Design the upper half of a toy bee's body, with a ringed abdomen. Datum: floor under the front swivel axis; x forward, z up, mm.

- Lower half: meets it on z = 37 - 0.07x. Tapping screws: 2.6 from below at (5, ±24.3) and (-78, ±29.3), where its bosses end at z 46 and 54; 2.3 through the flanks at x -39.3, y ±34.
- Limb necks, 10 x 8, on the seam at x -9.5 and -58. Their flanges inside, 2.2 thick and 12.6 high, have their outer faces at y ±28.2 and ±35.2.
- Wing barrels, 13.2 across, x -27.5 to 2, axes at y ±18.5, z 59, with 3 mm end pins. Stop their levers at y ±9.2, x -17 to -12.5, 2 above the axis: 37 N each. A nub on each barrel, x -3 to -0.2, ends the wing's rise against the inner edge of the barrel's opening, near y ±12.
- Tail lens flange, 38.4 across, x -113.6 to -112.3, z 45.
- Light board, upright in the lower half, x -102.3 to -100.7, top at z 55: keep it down.
- Head hooks: the gap in their jaws runs from x 8.9 to 11.1, their necks reach y ±16 and z 52.
- Inside: mechanism to z 62.2 near x -10, leads to z 70 behind x -63.

Stay under 90 wide and 90 high. A child pushes down with 110 N. 100,000 a year.

The shell has to hold many pieces at once, so I let it close on them rather than screw each one. ABS, injection moulded and pulled upward, suits the volume and takes a knock. The wall is 1.5 mm, and the arched, creased rings stiffen the back. The 110 N push still needs a test.

Each wing barrel shows through a slot. Ribs beside the slot carry the upper halves of 3.25 mm bearings for the end pins, so the barrels drop in before closing. A pad 4.5 x 1.3 mm under the roof stops each lever: 37 N over 5.9 mm² is 6 MPa. The roof between the slots, 24 mm wide, 30 long and 1.5 thick, bears both levers and is stressed more, in bending: 2 x 37 x 30 / 8 = 278 N mm over 9 mm³ is 31 MPa if its ends are held fast, and 62 MPa if they are free. ABS yields near 40 MPa, and each pad sits close to its slot's edge, where the stress is higher. So the roof may yield, and this needs a test too, with both wings pushed down at once.

Half openings on the seam take the limb necks, the tail lens and the head's hooks. Four 5.2 mm posts with 2.1 mm pilots take the screws from below. At each flank a 1.3 mm tongue hangs below the seam, under the screw's head, and ties the long sides together. Only the flank recesses need slides.

CAD program (build123d, mm):

```python
"""Upper shell."""

import math
from bisect import bisect
from functools import cache
from itertools import accumulate
from build123d import *

WALL, DRAFT, SHUT_OFF = 1.5, 0.7, 3.5  # the last where the mould's halves shut on each other
BIG_SCREW = 2.6
BIG_PILOT = 2.1
SMALL_CLEAR = 2.6
SPLIT_Z, SPLIT_RISE = 37, 0.07  # the shells meet on a plane that rises toward the tail
ABDOMEN = [
    [(-115.5, 20, 65, 25, 2, 2), (-113, 22.8, 67.7, 22.7, 2.05, 2.05), (-108, 27.6, 71.8, 19.7, 2.1, 2.2),
     (-101.5, 32.2, 75.4, 17.4, 2.15, 2.3), (-94.5, 35.8, 77.7, 16, 2.15, 2.4), (-87.5, 37.6, 78.3, 15.5, 2.15, 2.4)],
    [(-83, 39, 79.3, 15, 2.15, 2.4), (-78.5, 39.4, 79.2, 15, 2.15, 2.4), (-74, 39.1, 78.5, 15, 2.15, 2.4), (-69.7, 38, 77, 15.5, 2.15, 2.4)],
    [(-65, 38.8, 77.8, 15, 2.15, 2.4), (-60, 38.6, 77.6, 15, 2.2, 2.4), (-55, 37.8, 76.6, 15, 2.2, 2.4), (-50.2, 36.5, 74.7, 15.5, 2.2, 2.4)],
    [(-46, 37, 75, 15, 2.25, 2.4), (-41, 36.6, 73.7, 15, 2.3, 2.4), (-36.5, 35.9, 71.6, 15, 2.35, 2.4), (-32, 34.8, 69, 15.5, 2.4, 2.4)]]
THORAX = [
    [(-30, 34.7, 68.8, 15.5, 2.45, 2.4), (-28, 33.3, 67.2, 16, 2.6, 2.4), (-26.8, 30.5, 64.3, 17, 2.9, 2.5)],
    [(-13, 30.4, 64.2, 17, 2.9, 2.5), (0.3, 29.8, 64, 17, 2.9, 2.5)],
    [(0.9, 32, 65.6, 16, 2.8, 2.5)],
    [(5, 32.1, 66.8, 16, 2.7, 2.5), (9.7, 31.8, 67.8, 16, 2.6, 2.5)],
    [(10.5, 31.4, 67.5, 16.4, 2.6, 2.5), (10.9, 30.4, 66.6, 17.4, 2.6, 2.5)]]
THORAX_ROOM = [
    [(-30.3, 33, 67, 17.2, 2.45, 2.4), (-28.7, 31.4, 65.4, 17.7, 2.6, 2.4), (-27.7, 29, 62.8, 18.5, 2.9, 2.5)],
    [(-13, 28.9, 62.7, 18.5, 2.9, 2.5), (1.9, 28.3, 62.5, 18.5, 2.9, 2.5)],
    [(2.5, 30.5, 64.5, 17.5, 2.8, 2.5)],
    [(9.3, 30.2, 66.1, 17.6, 2.6, 2.5)]]
TAIL_X, COLLAR_X = ABDOMEN[0][0][0], THORAX[-1][-1][0]
SHELL_SCREWS = [(5, 24.3, 46), (-78, 29.3, 54)]  # x, y, height where the bosses meet
FLANK_X, FLANK_Y, FLANK_D = -39.3, 34.1, 5.8  # the screw in each flank, sunk on the shells' seam
FLANK_Z = SPLIT_Z - SPLIT_RISE * FLANK_X
NECK_Y = 16
NECK_Z = (28, 52)
ARM_X = -9.5
LEG_X = -58
LIMB_SEATS = [(ARM_X, 28.2), (LEG_X, 35.2)]  # x, and y of the face inside the shells
LIMB_NECK = (10, 8)
LIMB_FLANGE = (2.2, 12.6)
LIMB_RIB = 1.1
DOME_Z = 45
DOME_R = 17.8
DOME_FLANGE_X = (-113.6, -112.3)
HINGE_Y = 18.5
HINGE_Z = 59
HINGE_X = (-27.5, 2)
HINGE_R = 6.6
HINGE_GAP = 0.2
HINGE_PIN_D = 3
SILL = [(22, 50), (22, 57.6), (26.45, 57.6), (27.8, 50)]  # y, z: the shell rises to a blunt edge under each hinge
HINGE_NOTCH = (1, 3.6, 62.4)  # in the shell, over each end pin: length, width, floor
LEVER_L, LEVER_X, LEVER_H = 9.3, (-17, -12.5), 3.3
WING_RANGE = (-2, 47)  # the lever meets a pad in the roof; the nub meets the edge of the slot
SLIDER_X = (-12, -9)
SLIDER_Z = (45.2, 61.8)
SLIDER_EAR_Y = 11.6
OVERTRAVEL = 0.4
BOARD_T = 1.6
LIGHT_AT, LIGHT_BOARD = (-100.7, 0, 47), (28, 16)


def slope(angle):
    return math.tan(math.radians(angle))


def split_z(x):
    return SPLIT_Z - SPLIT_RISE * x


PARTING = Plane((0, 0, SPLIT_Z), x_dir=(1, 0, -SPLIT_RISE), z_dir=(SPLIT_RISE, 0, 1))
UP = (0, 0, 1)
LEFT = (0, 1, 0)
RIGHT = (0, -1, 0)
FORE = (1, 0, 0)
SIDES = (1, -1)


def pin(at, way, length, d, draft=0.0):
    """A round pin from at along way, which narrows by its draft (widens, if that is negative)."""
    plane = Plane(at, z_dir=way)
    if not draft:
        return Solid.make_cylinder(d / 2, length, plane)
    return Solid.make_cone(d / 2, d / 2 - length * slope(draft), length, plane)


def pilot(at, way, depth, d):
    """A tapping screw's hole, d across at half the depth that the screw bites."""
    return pin(at, way, depth, d + 0.05, 0.5)


def prism(points, way, length, draft=0.0):
    """A polygon in space, drawn out along way with draft."""
    face = Face(Wire.make_polygon(points))
    face = face if face.normal_at().dot(Vector(way)) > 0 else -face
    if not draft:
        return Solid.extrude(face, Vector(way) * length)
    corners, grown = [Vector(p) for p in points], []
    turn = 1 if sum((a.cross(b) for a, b in zip(corners, corners[1:] + corners[:1])), Vector()).dot(Vector(way)) > 0 else -1
    for a, b, c in zip(corners[-1:] + corners[:-1], corners, corners[1:] + corners[:1]):
        u, v = (Vector(way).cross(e.normalized()) * turn for e in (b - a, c - b))
        grown.append(b + (u + v) * (length * slope(draft) / (1 + u.dot(v))) + Vector(way) * length)
    walls = [Face(Wire.make_polygon([a, b, d, c])) for a, b, c, d in zip(corners, corners[1:] + corners[:1], grown, grown[1:] + grown[:1])]
    return Solid(Shell([face, *walls, Face(Wire.make_polygon(grown))])).fix()


def block(x, y, z, draft=0.0, along="z"):
    """A block between pairs of x, y and z. It narrows by its draft from the first value of the pair named to the second."""
    spans, k = [x, y, z], "xyz".index(along)
    corners = []
    for i, j in ((0, 0), (1, 0), (1, 1), (0, 1)):
        p = [0, 0, 0]
        p[k], p[(k + 1) % 3], p[(k + 2) % 3] = spans[k][0], spans[(k + 1) % 3][i], spans[(k + 2) % 3][j]
        corners.append(tuple(p))
    length = spans[k][1] - spans[k][0]
    return prism(corners, tuple(math.copysign(1, length) * (i == k) for i in range(3)), abs(length), draft)


def about(middle, width):
    return middle - width / 2, middle + width / 2


def both(*solids):
    """Each feature of the left side, and its mirror image."""
    return [*solids, *(s.mirror(Plane.XZ) for s in solids)]


def lofted(runs):
    """One solid through runs of sections: smooth within a run, creased where the next begins."""
    faces = []
    for k, run in enumerate(runs):
        faces += Shell.make_loft([runs[k - 1][-1], *run] if k else run).faces()
    return Solid(Shell([*faces, Face(runs[0][0]), Face(runs[-1][-1])])).fix()


def arch(x, w, mid, peak, n, tilt):
    """Half a section across x: w to each side at height mid, rising or falling to peak, n full, leaning by tilt."""
    high = peak - mid
    lean = slope(2.5) * abs(high)
    turns = [k * math.pi / 400 for k in range(401)]
    rise = [abs(math.sin(t)) ** (2 / n) if 0 < k < 400 else 0 for k, t in enumerate(turns)]
    fine = [Vector(x + tilt * high * r, (w - lean * r) * math.copysign(abs(math.cos(t)) ** (2 / n), math.cos(t)), mid + high * r) for t, r in zip(turns, rise)]
    run = [0, *accumulate((b - a).length for a, b in zip(fine, fine[1:]))]
    spots = [(bisect(run, s := run[-1] * k / 12) - 1, s) for k in range(1, 12)]
    points = [fine[0], *(fine[i] + (fine[i + 1] - fine[i]) * ((s - run[i]) / (run[i + 1] - run[i])) for i, s in spots), fine[-1]]
    ways = [Vector(way * high * tilt, -lean, way * high).normalized() * (run[-1] / 12) for way in (1, -1)]
    return Wire([Edge.make_spline(points, ways, parameters=list(range(13)), scale=False), Edge.make_line(points[-1], points[0])])


def half_body(runs, side, past, front_lean):
    """The body above (side 1) or below (-1) the shells' seam, and past it by a little. Its end walls lean for draft."""
    def tilt(x):
        return slope(DRAFT) * (side if x < TAIL_X + 2 else front_lean if x > COLLAR_X - 2 else 0)
    return lofted([[arch(x, w, split_z(x) - side * past, top if side > 0 else bottom, above if side > 0 else below, tilt(x))
                    for x, w, top, bottom, above, below in run] for run in runs])


@cache
def body_skin(side):
    return half_body(ABDOMEN + THORAX, side, 0.4, -1)


@cache
def body_room(side, grown=0.0):
    """The room inside a shell: the abdomen less its wall, then the thorax."""
    rows, runs = [r for run in ABDOMEN for r in run], []
    for run in ABDOMEN:
        runs.append([])
        for row in run:
            k = rows.index(row)
            a, b = rows[max(k - 1, 0)], rows[min(k + 1, len(rows) - 1)]
            rates = [(b[i] - a[i]) / (b[0] - a[0]) for i in (1, 2, 3)]
            shift = WALL * (k == 0)
            sizes = [row[i] + shift * rate + way * WALL * math.hypot(1, rate) for i, rate, way in zip((1, 2, 3), rates, (-1, -1, 1))]
            runs[-1].append((row[0] + shift + 0.7 * (k == 1), *(s + 0.7 * (k == 1) * rate for s, rate in zip(sizes, rates)), *row[4:]))
    ends = {TAIL_X + WALL: -grown, THORAX_ROOM[-1][-1][0]: grown}
    runs = [[(x + ends.get(x, 0), w + grown, top + grown, bottom - grown, *n) for x, w, top, bottom, *n in run] for run in runs + THORAX_ROOM]
    return half_body(runs, side, 0.8 + grown, -side)


def limb_seat(x, y, side):
    """A flat seat for a limb's flange. In the lower shell three ribs make it a tapered pocket, in which the flange wedges; a notch clears the flange's gate."""
    z, wide, back = (split_z(x) - side, split_z(x) + side * 22), LIMB_NECK[0] + 0.3, y - LIMB_FLANGE[0] + 0.01
    if side > 0:
        return block(about(x, wide + 2 * LIMB_RIB), (y + 0.05, y + 6), z, -DRAFT)
    notch = block(about(x, 3.6), (back - 2 * LIMB_RIB, back + 1), (z[0] + 1, split_z(x) - 2.6), DRAFT)
    return block(about(x, wide + 2 * LIMB_RIB), (back - LIMB_RIB, y + 6), z, -DRAFT).cut(block(about(x, wide), (back, y), z, DRAFT), notch)


def shell_fittings(side):
    """Inside both shells: the dome's keeper and the seats of the limbs."""
    x = DOME_FLANGE_X[1] + 0.45
    return [block((x, x + WALL), (-30, 30), (DOME_Z - side, DOME_Z + side * 28), -0.6).cut(pin((x - 1, 0, DOME_Z), FORE, 4, 2 * DOME_R - 2.4)),
            *both(*(limb_seat(x, y, side) for x, y in LIMB_SEATS))]


def dome_opening():
    """Half in each shell."""
    return pin((TAIL_X - 2, 0, DOME_Z), FORE, 4.4, 2 * DOME_R + 0.3)


def limb_notches(side):
    """Half in each shell: the openings for the limbs' necks and flanges."""
    (wide, high), (thick, tall), notches = LIMB_NECK, LIMB_FLANGE, []
    for x, y in LIMB_SEATS:
        z = split_z(x)
        notches += [block(about(x, wide + 0.22), (y - 0.9, y + 6), (z - side, z + side * (high / 2 + 0.02)), SHUT_OFF),
                    block(about(x, wide + 0.3), (y - thick + 0.01, y + 0.05 * (side > 0)), (z - side, z + side * (tall / 2 + 0.2)), DRAFT)]
    return both(*notches)


def hinge_seats():
    """x of the two ribs that carry a wing hinge's end pins."""
    return HINGE_X[0] - 1.4, HINGE_X[1] + 1.4


def hinge_bores():
    return both(*(pin((x - 1.6, HINGE_Y, HINGE_Z), FORE, 3.3, HINGE_PIN_D + 0.25) for x in hinge_seats()))


def hinge_slots():
    """The opening for each hinge, with a notch at both ends."""
    (rear, front), (length, wide, floor) = (HINGE_X[0] - 0.3, HINGE_X[1] + 0.3), HINGE_NOTCH
    return both(block((rear, front), (HINGE_Y - HINGE_R + 0.4, HINGE_Y + HINGE_R + HINGE_GAP), (51, 72), -DRAFT),
                block((rear - length, front + length), about(HINGE_Y, wide), (floor, 72), -DRAFT))


def neck_opening(side):
    return block((COLLAR_X - 2.6, COLLAR_X + 2), about(0, 2 * NECK_Y + 0.3), (NECK_Z[side > 0] + side * 0.15, SPLIT_Z - side * 3), -SHUT_OFF)


def flank_recess():
    return pin((FLANK_X, FLANK_Y, FLANK_Z), LEFT, 4, FLANK_D, -1), pin((FLANK_X, FLANK_Y + 0.5, FLANK_Z), RIGHT, 2.2, SMALL_CLEAR)


@cache
def make_upper_shell():
    light_top = LIGHT_AT[2] + LIGHT_BOARD[1] / 2 + 0.2
    wing_stop = HINGE_Z + LEVER_H / 2 - LEVER_L * slope(WING_RANGE[0])
    inside = [*shell_fittings(1), *both(block(about(FLANK_X, FLANK_D + 2.4), (FLANK_Y - 1.3, FLANK_Y + 5), (SPLIT_Z, 62), -0.5)),
              *both(*(pin((x, y, z), UP, 22, 2 * BIG_SCREW, -DRAFT) for x, y, z in SHELL_SCREWS)),
              *both(*(block(about(x - way * 0.2, 1.8), about(HINGE_Y, 6), (HINGE_Z, 72), -DRAFT) for x, way in zip(hinge_seats(), SIDES))),
              block(about(hinge_seats()[0] - 0.2, 1.2), about(0, 2 * HINGE_Y - 5), (HINGE_Z + 1, 72), -0.5),  # it bridges the roof between the slots
              *both(block((hinge_seats()[0] - 0.7, HINGE_X[0]), (HINGE_Y + 3, 32), (54, 70), -DRAFT)),
              *both(block(LEVER_X, about(HINGE_Y - LEVER_L, 1.3), (wing_stop, 70), -DRAFT)),
              block(about(LIGHT_AT[0] - BOARD_T / 2, 7), about(0, 1.3), (light_top, 80), -0.5)]
    tongue = block(about(FLANK_X, FLANK_D + 1), (FLANK_Y - 1.3, FLANK_Y), (FLANK_Z + 1, FLANK_Z - FLANK_D), 0.5)  # under the flank screw's head
    tongue &= pin((FLANK_X, FLANK_Y + 1, FLANK_Z + 0.3), RIGHT, 3, FLANK_D + 0.4)
    with BuildPart() as shell:
        add(body_skin(1))
        split(bisect_by=PARTING, keep=Keep.TOP)
        add(both(prism([(HINGE_X[0] - 1, y, z) for y, z in SILL], FORE, HINGE_X[1] - HINGE_X[0] + 1)))
        add(body_room(1).cut(*inside), mode=Mode.SUBTRACT)
        add(both(tongue))
        add([dome_opening(), *limb_notches(1), neck_opening(1), *hinge_slots(), *hinge_bores()], mode=Mode.SUBTRACT)
        add(block(about(sum(SLIDER_X) / 2, 3.8), about(0, 2 * SLIDER_EAR_Y + 2), (HINGE_Z, SLIDER_Z[1] + OVERTRAVEL + 0.1)), mode=Mode.SUBTRACT)  # room for the slider
        add([*both(*flank_recess()), *both(*(pilot((x, y, z), UP, 10, BIG_PILOT) for x, y, z in SHELL_SCREWS))], mode=Mode.SUBTRACT)
    return shell.part


result = make_upper_shell()
```
